At the end of each hand crank on a therapy trainer, clinics clamp on their own grips or wrist cuffs. Design the pin that takes them.

- Grips have a 14 mm bore and are up to 40 mm long.
- The crank is aluminium, 16 mm thick, with a plain 10 mm hole right through.
- Where the crank passes the housing, there is 10 mm of free space behind it. On the right the electrode leads hang in that space and leave 3.5 mm at the pin. With the crank turned toward the rider, its end is clear of the housing and open from behind.
- Load: 100 N across the pin, 23 mm from the crank's face, turning round it with every revolution.
- The pin must not work loose, and must be replaceable with hand tools.
- Bare skin touches it; it is disinfected daily.
- 600 a year.

The grip's bore fixes the outside at 14 mm, which is a stock size of bright bar. Only the spigot has to be turned down. The free length is 46 mm, so a 40 mm grip goes fully on.

The spigot is 9.97 mm, a close sliding fit in the crank's hole. It is 15 mm long, one less than the crank's thickness. An M6 × 12 screw with a flanged head, fitted from behind with medium-strength thread lock, therefore clamps the pin's shoulder hard against the crank. The load passes through that face and doesn't rock the spigot in soft aluminium. It also turns round the pin, which could work a dry screw loose; the thread lock prevents that, and a hex key still undoes it with the crank turned toward the rider. The screw's head is 3.3 mm high, which leaves only 0.2 mm to the electrode leads. They hang loose and can sway into it, so they must be tied back against the housing, and a taller screw must not be fitted.

Bending at the shoulder is 100 × 23 = 2.3 N m. With the screw's hole taken out, the 10 mm section sees about 25 MPa, so free-cutting steel would be strong enough and it machines fast. But it would need nickel plating to stand disinfectant, and nickel is a common cause of skin allergy and bare skin touches this pin. The pin is therefore stainless steel 1.4404, left bare: it gives off very little nickel, stands disinfectant and, with a yield strength of at least 200 MPa, is strong enough, though it machines more slowly. Thread lock cures slowly on stainless steel, so its activator goes on the thread first. The model below doesn't have the tie for the electrode leads yet. Both ends have a 1 mm chamfer, so grips slide on easily.

CAD program (CadQuery, mm):

```python
"""Grip pin, of stainless steel 1.4404, left bare for the skin's sake."""

import cadquery as cq

PITCH = {3: 0.5, 4: 0.7, 5: 0.8, 6: 1, 8: 1.25, 10: 1.5}
ARM_CRANK_T = 16
GRIP_D = 14
GRIP_L = 46


def tapped(body, d, depth):
    """A blind thread at each current location, down its z; drilled three pitches deeper."""
    return body.cboreHole(round(d - PITCH[d], 1), d, depth, depth=depth + 3 * PITCH[d])


END_THREAD = 14
GRIP_SPIGOT = ARM_CRANK_T - 1

pin = (
    cq.Workplane("XY")
    .circle(GRIP_D / 2)
    .extrude(GRIP_L)
    .faces("<Z")
    .workplane()
    .circle(9.97 / 2)
    .extrude(GRIP_SPIGOT)
    .faces("<Z or >Z")
    .chamfer(1)
)

result = tapped(pin.faces("<Z").workplane(), 6, END_THREAD)
```
